- Connects a robot joint's turning output to the next link's neck. 400 a year.
- Datum: the joint axis and the front face of the fixed housing, z outward.
- Output flange: face at z = −2.5, Ø50, centring bore Ø28 and 1.8 mm deep, eight M3 threads on Ø40, and a 3 mm dowel midway between two of them.
- Housing: a Ø51 opening round the output. Nothing that turns may touch it.
- Neck: socket Ø64, end face at z = 1.5, outside Ø71 with a band to about Ø75.8. Eight radial M3 screws at z = 5.5, the first 22.5° from an open slot for a 3 mm dowel. The slot lies in line with one of the flange's M3 threads, 22.5° from the flange's dowel.
- A cable tube, Ø15 outside and Ø13 inside, turns with the output. It must be centred softly and stopped at z = 1, leaning freely by a small angle.
- Torque: 32 N m in use, 61 N m in an emergency stop.

Every mating face is round about one axis, so I turn it from 6061 and drill it afterwards.

A Ø27.96 pilot centres it in the output. The Ø50 hub passes the housing with 0.5 mm all round, and the Ø74.5 rim runs 0.5 mm in front of it. The rim is 1 mm thick and forms the neck's stop. The Ø63.96 spigot beyond it is 8 mm long, enough for eight radial M3 threads at its middle and a pressed dowel.

Eight counterbored M3 screws on Ø40 clamp a 4.5 mm floor. At 61 N m each carries 61 / (8 × 0.02) = 380 N, and a dowel hole fixes the angle. The radial threads lie between the counterbores, so the two sets don't meet.

For the cable tube there is a Ø15.3 seat with an O-ring groove, Ø17.4 × 2. The ring centres the tube and lets it lean, and a lip with a 13 mm opening stops its end.

The part in CadQuery (millimetres):

```python
"""Small adapter."""

from math import cos, radians, sin, tan
import cadquery as cq

PITCH = 0.5  # ISO metric coarse, M3
CLEAR = 3.4  # ISO 273 medium
HEAD_BORE = 6
LEAD_IN = 0.5
SLIP = 0.04  # off the shaft of a pilot or a running fit
PRESS = 0.03
DOWEL_D, DOWEL_L = 3, 8
NECK_L = 8
BAND_T = 2
SEAM_SCREWS = 8
NECK, SPIGOT = 71, 64
RUN_GAP = 0.5  # between a housing and its output adapter
SEAM_PIN_OUT = 3
HUB_DEPTH = 2.5
PILOT_L = 1.5
TUBE_SEAT, TUBE_WALL, TUBE_LIP, TUBE_FLOAT = 5, 1, 1, 0.3  # the cable tube floats in its seat, and leans to wherever its guide stands
TUBE_GROOVE = (1.2, 2)

flange, hub, pilot = 1, 50, 28
out_r, out_m = 20, 3
shaft = 20
tube = shaft - 5


def polar(r, angle):
    return (r * cos(radians(angle)), r * sin(radians(angle)))


def contour(outside, inside):
    """The closed half section of a turned piece. Corners are (diameter, z) or (diameter, z, chamfer), both lists from the +z end."""
    corners = [*outside, *reversed(inside)]
    points = []
    for k, (d, z, *edge) in enumerate(corners):
        here = cq.Vector(d / 2, z)
        near = [cq.Vector(c[0] / 2, c[1]) for c in (corners[k - 1], corners[(k + 1) % len(corners)])]
        points += [here + (p - here).normalized() * edge[0] for p in near] if edge else [here]
    return [(p.x, p.y) for p in points]


def point_of(d):
    return d / 2 / tan(radians(70))  # a 140 degree drill


def drilled(d, depth):
    """A blind hole that looks along +x."""
    return [(1, 0), (1, d / 2), (-depth, d / 2), (-depth - point_of(d), 0)]


def tapped(m, depth):
    """A blind thread: the tap drill goes three pitches deeper."""
    core, deep = m - PITCH, depth + 3 * PITCH
    return [(1, 0), (1, m / 2), (-depth, m / 2), (-depth, core / 2), (-deep, core / 2), (-deep - point_of(core), 0)]


top = RUN_GAP + flange + NECK_L
spigot, rim, back = SPIGOT - SLIP, NECK + 2 * BAND_T - 0.5, -HUB_DEPTH - PILOT_L
outside = [
    (spigot, top, LEAD_IN), (spigot, top - NECK_L),
    (rim, top - NECK_L, 0.2), (rim, RUN_GAP, 0.2),
    (hub, RUN_GAP), (hub, -HUB_DEPTH, 0.3),
    (pilot - SLIP, -HUB_DEPTH), (pilot - SLIP, back, LEAD_IN),
]
seat, way, d = back + TUBE_SEAT, tube - 2 * TUBE_WALL, tube + TUBE_FLOAT  # the cable tube's end bears on a lip
inside = [
    (pilot, top, 1), (pilot, seat + TUBE_LIP),
    (way, seat + TUBE_LIP, LEAD_IN), (way, seat),
    (d, seat), (d, back, LEAD_IN),
]
part = cq.Workplane("XZ").polyline(contour(outside, inside)).close().revolve(360, (0, 0, 0), (0, 1, 0))

# The O-ring's groove
TUBE_RING_Z = TUBE_SEAT / 2 - HUB_DEPTH - PILOT_L
groove = (
    cq.Workplane("XY", origin=(0, 0, TUBE_RING_Z - TUBE_GROOVE[1] / 2))
    .circle(tube / 2 + TUBE_GROOVE[0])
    .extrude(TUBE_GROOVE[1])
)
part = part.cut(groove)

# Output screws and dowel
adapter_seat = out_m + 1.5 - HUB_DEPTH  # where the heads of the output screws bear
part = (
    part.faces(">Z").workplane(origin=(0, 0, top))
    .polarArray(out_r, 0, 360, 8)
    .cboreHole(CLEAR, HEAD_BORE, top - adapter_seat)
)
part = (
    part.faces(">Z").workplane(origin=(0, 0, top))
    .pushPoints([polar(out_r, 22.5)])
    .hole(DOWEL_D + PRESS)
)

# Seam threads, and the dowel for the neck's slot on +x
seam = cq.Workplane("XZ", origin=(SPIGOT / 2, 0, top - NECK_L / 2))
thread = seam.polyline(tapped(3, 6)).close().revolve(360, (0, 0, 0), (1, 0, 0))
for k in range(SEAM_SCREWS):
    part = part.cut(thread.rotate((0, 0, 0), (0, 0, 1), 360 * (k + 0.5) / SEAM_SCREWS))
pin = (
    seam.polyline(drilled(DOWEL_D - 0.02, DOWEL_L - SEAM_PIN_OUT + 1)).close()
    .revolve(360, (0, 0, 0), (1, 0, 0))
)
part = part.cut(pin)

result = part
```
